The stator of a small three-phase motor is a 16 mm high pack of identical sheets, for 50,000 motors a year. It is bonded into a steel can of 26 mm bore and surrounds a four-pole magnet, 11 mm across, that turns at 12,000 rpm. Six coils, each of 66 turns of 0.2 mm wire, are wound in place, each round its own tooth, over plastic liners 0.75 mm thick. The plastic end pieces have a key 1.5 mm wide and 0.8 mm deep at the rim, in line with one tooth, which sets their angle. The pack must reach the winding machine in one piece.

Four poles at 12,000 rpm take the flux through 400 cycles a second, so the iron is split into sheets of 0.5 mm electrical steel, 32 to the pack. At 1.6 million a year a progressive die pays, and it can also join the sheets.

For that, three pegs of 1.2 mm are half-sheared 0.2 mm out of each sheet and pressed into the pits of the next with 0.01 mm of interference. They sit where teeth meet the yoke, clear of the slots.

The sheets can't all be identical, though. With pegs on every sheet, the die would also join each pack to the next. So the die has a punch that comes in once every 32 sheets and cuts three 1.2 mm holes right through in place of the pegs. That sheet ends the pack: it still grips its neighbour's pegs, but has none to reach into the next pack. The program builds it as `end_lamination`, and gives the sheet for the other 31 places as its result.

The outside is 25.92 mm, to slide into the can. The bore is 11.6 mm, for a 0.3 mm air gap. Six teeth 3.2 mm wide join a yoke about 1.8 mm thick, and 2 mm slot mouths let the wire in. The keyway, 1.6 x 1.2 mm, is cut behind a tooth, where the flux divides and the yoke can best spare iron. Slot corners have a 0.25 mm radius.

CAD program (FreeCAD, mm):

```python
"""Stator lamination."""

import math
import FreeCAD as App
import Part
from FreeCAD import Vector

CAN_D = 28
CAN_T = 1
CAN_BORE = CAN_D - 2 * CAN_T
SLOTS = 6
LAMINATION_T = 0.5
STATOR_D, YOKE_BORE, SHOE_D, STATOR_BORE, TOOTH_W, SLOT_MOUTH = CAN_BORE - 0.08, 22.4, 13.4, 11.6, 3.2, 2
INTERLOCK_D, INTERLOCK_H, INTERLOCK_AT, INTERLOCK_PRESS = 1.2, 0.2, 11.3, 0.01  # half-sheared pegs, by which the die stacks the sheets
KEYWAY_W = 1.6
KEYWAY_DEPTH = 1.2
KEYWAY_ANGLE = 180


def polar(shape, count, start=0):
    """Copies of a shape, evenly spaced about the Z axis."""
    return [shape.rotated(Vector(0, 0, 0), Vector(0, 0, 1), start + i * 360 / count) for i in range(count)]


def upright_edges(shape):
    return [e for e in shape.Edges if isinstance(e.Curve, Part.Line) and e.BoundBox.ZLength > LAMINATION_T / 2]


def stator_iron():
    yoke = Part.makeCylinder(STATOR_D / 2, LAMINATION_T).cut(Part.makeCylinder(YOKE_BORE / 2, LAMINATION_T))
    # the seams of the shoe and the bore lie in a slot mouth
    shoe = polar(Part.makeCylinder(SHOE_D / 2, LAMINATION_T), 1, 180 / SLOTS)
    bore = polar(Part.makeCylinder(STATOR_BORE / 2, LAMINATION_T), 1, 180 / SLOTS)
    tooth_l = (YOKE_BORE - SHOE_D) / 2 + 1
    tooth = Part.makeBox(tooth_l, TOOTH_W, LAMINATION_T,
                         Vector((SHOE_D + YOKE_BORE) / 4 - tooth_l / 2, -TOOTH_W / 2, 0))
    mouth_l = SHOE_D - STATOR_BORE + 0.4
    mouth = Part.makeBox(mouth_l, SLOT_MOUTH, LAMINATION_T,
                         Vector(STATOR_BORE / 2 - mouth_l / 2, -SLOT_MOUTH / 2, 0))
    iron = yoke.fuse(shoe + polar(tooth, SLOTS)).removeSplitter()
    iron = iron.cut(polar(mouth, SLOTS, 180 / SLOTS) + bore).removeSplitter()
    corners = [e for e in upright_edges(iron)
               if STATOR_BORE / 2 + 0.1 < math.hypot(e.CenterOfMass.x, e.CenterOfMass.y) < STATOR_D / 2 - 1]
    return iron.makeFillet(LAMINATION_T / 2, corners)


keyway = Part.makeBox(2 * KEYWAY_DEPTH, KEYWAY_W, LAMINATION_T,
                      Vector(STATOR_D / 2 - KEYWAY_DEPTH, -KEYWAY_W / 2, 0))
keyway = keyway.makeFillet(LAMINATION_T / 2, upright_edges(keyway))
blank = stator_iron().cut(polar(keyway, 1, KEYWAY_ANGLE))

# 31 in every 32: the one that ends the pack has holes right through, in place of the pegs
peg = Part.makeCylinder((INTERLOCK_D + INTERLOCK_PRESS) / 2, LAMINATION_T, Vector(INTERLOCK_AT, 0, INTERLOCK_H))
socket = Part.makeCylinder(INTERLOCK_D / 2, INTERLOCK_H, Vector(INTERLOCK_AT, 0, 0))
lamination = blank.fuse(polar(peg, SLOTS // 2)).removeSplitter()
lamination = lamination.cut(polar(socket, SLOTS // 2)).removeSplitter()

result = lamination
Part.show(result)
```
